The lower front of a clinic cabinet needs a removable cover between a nose shell, which ends 218 mm down the sloping front face, and the cabinet's floor at 684 mm. The face leans 16° from upright, with its foot set back. The shell's underside is level, and the shell is pulled off square to the face to be washed. Two steel frame tubes, 25.4 mm wide and 366.2 mm apart over their outer sides, offer M5 threads on their centre lines at 270, 450 and 590 mm down the face. The cover carries a foot switch's M12 socket, which reaches 14 mm behind its sheet, at 505 mm and 90 mm to the far side of centre; knees may lean on it with about 150 N, it is wiped with disinfectant, and 12 are needed a year.

A flat sheet across this gap would be soft. Over a 200 mm strip of 1.9 mm aluminium, 150 N in the middle of the 315 mm between the tubes bows it about 12 mm. Raising the centre by 45 mm on two sloping sides cuts the flat span to 226 mm and the bow to about 4.5 mm. The raised part also gives the socket's back and its lead room in front of the frame.

Four 45° bends make the shape, which a plain press brake can do after laser cutting. The first bend lies 158 mm from the centre, at the tube's inner edge, so each side flange lies flat on its tube.

The cover is 448 mm long and starts 2 mm under the nose shell at the tubes. Its top end is cut square to the face, so that the shell clears it when it is pulled off. Under the shell's level underside this leaves an open gap, which grows to 15 mm at the raised front. Six holes of 6.6 mm for M5 screws allow for error in the bends. Aluminium 5052 bends well, and powder coat takes the wiping.

The model, in CadQuery:

```python
"""Front cover."""

from math import radians, tan
import cadquery as cq

SKIN_T = 1.9
CLEAR = {3: 3.4, 4: 4.5, 5: 5.5, 6: 6.6, 8: 9, 10: 11, 12: 13.5}
SKIN_HOLE = CLEAR[6]  # for an M5 that meets a bent or welded piece


def pair(x, y):
    return [(x, -y), (x, y)]


CABINET_W = 370
TUBE = 25.4
FRAME_Y = CABINET_W / 2 - SKIN_T
RING_Y = FRAME_Y - TUBE / 2
FRONT_COVER_SCREWS = (270, 450, 590)
SKIN_R = 2.5
FRONT_COVER_SPAN, FRONT_COVER_H, FRONT_COVER_BASE = (220, 668), 45, 158
SOCKET_AT = (505, 90)


def bends(body, *levels):
    """The lengthwise edges of the bends on the levels z, without the free edges of the flanges."""
    return body.edges("|X").filter(
        lambda e: abs(e.Center().y) < FRONT_COVER_BASE + SKIN_T
        and any(abs(e.Center().z - z) < 1e-3 for z in levels)
    )


FRONT_COVER_POINTS = [p for s in FRONT_COVER_SCREWS for p in pair(s, RING_Y)]

half = [(FRAME_Y - 0.2, 0), (FRONT_COVER_BASE, 0), (FRONT_COVER_BASE - FRONT_COVER_H, FRONT_COVER_H)]
shift = SKIN_T * tan(radians(45 / 2))  # the bends are 45 degrees
upper = [(half[0][0], SKIN_T)] + [(y + shift, z + SKIN_T) for y, z in half[1:]]

part = (
    cq.Workplane("YZ", origin=(FRONT_COVER_SPAN[0], 0, 0))
    .polyline([(-y, z) for y, z in half] + half[::-1] + upper + [(-y, z) for y, z in upper[::-1]])
    .close()
    .extrude(FRONT_COVER_SPAN[1] - FRONT_COVER_SPAN[0])
)
part = bends(part, SKIN_T, FRONT_COVER_H).fillet(SKIN_R)
part = bends(part, 0, FRONT_COVER_H + SKIN_T).fillet(SKIN_R + SKIN_T)

screw_holes = cq.Workplane("XY").pushPoints(FRONT_COVER_POINTS).circle(SKIN_HOLE / 2).extrude(SKIN_T)
socket_hole = (
    cq.Workplane("XY", origin=(0, 0, FRONT_COVER_H)).pushPoints([SOCKET_AT]).circle(12.3 / 2).extrude(SKIN_T)
)

result = part.cut(screw_holes).cut(socket_hole)
```
